Two cutting rollers in a pasta maker must turn at the same speed in opposite directions, and their edges must keep clear of each other. They lie 20 mm apart. We want one gear design that serves on both, so 6,000 a year.

Each roller ends in a 10 mm journal with a flat 4 mm from its axis. The gear slides on from the end, beside a plastic bush, and something else on the journal holds it there. On one of the journals a 40 mm gear turns from 11.5 mm beyond the bush outward. It sweeps across the end of the other journal, so your gear and a circlip with 1.3 mm of journal behind it must fit short of that.

The pair passes on half the cutting effort, up to 2.4 N m. Speed is that of a hand crank. Expect a little oil and some flour.

Equal speeds at 20 mm centres mean two pitch circles of 20 mm. I use module 1 with 20 teeth: above 17, a standard 20 degree tooth is not undercut, and a root circle of 17.5 mm leaves 3.75 mm of metal round the bore.

The tooth force is 2.4 / 0.010 = 240 N. With a width of 7 mm the root stress is about 240 / (7 × 1 × 0.32) = 107 MPa, acceptable for sintered steel. Seven millimetres, plus a 1 mm circlip and its 1.3 mm of journal, make 9.3 mm, short of the sweeping gear.

At 6,000 a year, pressing and sintering give teeth and flatted bore in one stroke, because the outline is the same from face to face. The flat drives the gear, with no key to fit, and also fixes its angle on the roller. A tumbled, blackened finish is enough under a film of oil.

The part in CadQuery (millimetres):

```python
"""Cutter gear."""

from math import acos, cos, degrees, pi, radians, sin, sqrt, tan
import cadquery as cq


def polar(radius, angle):
    return radius * cos(radians(angle)), radius * sin(radians(angle))


CUTTER_GEAR = (1, 20, 0, 0.08)
JOURNAL_D = 10
JOURNAL_FLAT = 4
CUTTER_GEAR_W = 7


def involute(base, radius):
    """How far, in degrees, a flank has turned from its start on the base circle."""
    return degrees(tan(acos(base / radius)) - acos(base / radius))


def teeth(module, count, shift, backlash):
    """A standard 20 degree wheel."""
    pitch = module * count / 2
    base = pitch * cos(radians(20))
    half = degrees((pi / 2 + 2 * shift * tan(radians(20)) - backlash / module) / count) + involute(base, pitch)
    tip = pitch + module * (1 + shift)
    root = pitch - module * (1.25 - shift)
    flank = [(r, half - involute(base, r)) for r in (base + (tip - base) * part for part in (0, 0.12, 0.35, 0.65, 1))]
    flank = [(root, half), *flank]

    wheel = cq.Workplane("XY").moveTo(*polar(root, -half))
    for k in range(count):
        rise, fall = ([polar(r, 360 * k / count + side * angle) for r, angle in flank] for side in (-1, 1))
        wheel = (
            wheel.lineTo(*rise[1])
            .threePointArc(rise[2], rise[3])
            .threePointArc(rise[4], rise[5])
            .threePointArc(polar(tip, 360 * k / count), fall[5])
            .threePointArc(fall[4], fall[3])
            .threePointArc(fall[2], fall[1])
            .lineTo(*fall[0])
            .threePointArc(polar(root, 360 * (k + 0.5) / count), polar(root, 360 * (k + 1) / count - half))
        )
    return wheel.close()


def flat_bore():
    y = sqrt((JOURNAL_D / 2) ** 2 - JOURNAL_FLAT**2)
    return (
        cq.Workplane("XY")
        .moveTo(JOURNAL_FLAT, -y)
        .lineTo(JOURNAL_FLAT, y)
        .threePointArc((-JOURNAL_D / 2, 0), (JOURNAL_FLAT, -y))
        .close()
    )


gear = teeth(*CUTTER_GEAR).extrude(CUTTER_GEAR_W).cut(flat_bore().extrude(CUTTER_GEAR_W))

result = gear
```
